This piece closes the underside of a small tripod's ball head and carries the hinges of its three legs; we need one a year. Measured from its lower face and centre axis, it fills a 21 mm bore that runs from 2.5 mm up to a shoulder at 10 mm and flares below into a cone, which stops the spread legs; the hinge axes lie level and tangential, 6.5 mm out and 3.5 mm up, 120° apart. Each leg ends in a tongue 3 mm thick with a 3 mm end radius and a 2.05 mm hole for a hinge pin of 2 x 14 mm (m6), and swings from hanging straight down to 29° outward; beside it sits a curved spring washer, 5 mm across and at least 0.5 mm high when free, which must hold a lifted leg (about 10 N mm) by friction, while a loaded leg levers on its hinge with up to about 60 N.

The core has to hold three hinge pins firmly and squeeze three washers by a set amount. I turn it from 6061 bar, then mill the slots and ream the pin holes.

Each slot is 3.4 mm wide: the 3 mm tongue plus 0.4 mm, so a washer 0.5 mm high is always pressed. The slot is 6.8 mm deep, which clears the tongue's round end by 0.3 mm and leaves a 3.2 mm roof joining the three sectors. Its mouth is broken by 0.3 mm a side to lead tongue and washer in.

The pin holes are 2 mm and run right across, so a pin goes in from the side and the surrounding bore then shuts it in. With 5 mm of pin in each wall, 60 N presses the aluminium with 60 / (2 x 5 x 2) = 3 MPa. The outside is 21.02 mm and knurled, for a press fit.

The model, in CadQuery:

```python
"""Hub core."""

from math import sqrt
import cadquery as cq

leg_count = 3
tongue = 3
pin_d = 2
press = 0.02  # what the core measures over its 21 mm bore, under the knurls
wave_gap = 0.4  # squeezes a spring washer, 0.5 or more high when free, with about 50 N: 27 N mm of friction against 10 of a lifted leg
core_d, core_h, hinge_r, hinge_z, slot_depth, slot_mouth = 21, 10, 6.5, 3.5, 6.8, 0.3

r, lead = (core_d + press) / 2, (tongue + wave_gap + 2 * slot_mouth) / sqrt(2)
core = cq.Workplane("XY").circle(r).extrude(core_h).faces("<Z").chamfer(0.3).faces(">Z").chamfer(0.5)

slot = (
    cq.Workplane("XY")
    .box(core_d, tongue + wave_gap, slot_depth, centered=(True, True, False))
    .translate((core_d / 2, wave_gap / 2, 0))
)
slot_lead = (  # lead-in for tongue and washer
    cq.Workplane("XY")
    .box(core_d, lead, lead)
    .rotate((0, 0, 0), (1, 0, 0), 45)
    .translate((core_d / 2, wave_gap / 2, 0))
)
pin = cq.Workplane("XZ").center(hinge_r, hinge_z).circle(pin_d / 2).extrude(core_d / 2, both=True)

for i in range(leg_count):
    for tool in (slot, slot_lead, pin):
        core = core.cut(tool.rotate((0, 0, 0), (0, 0, 1), i * 360 / leg_count))

result = core
```
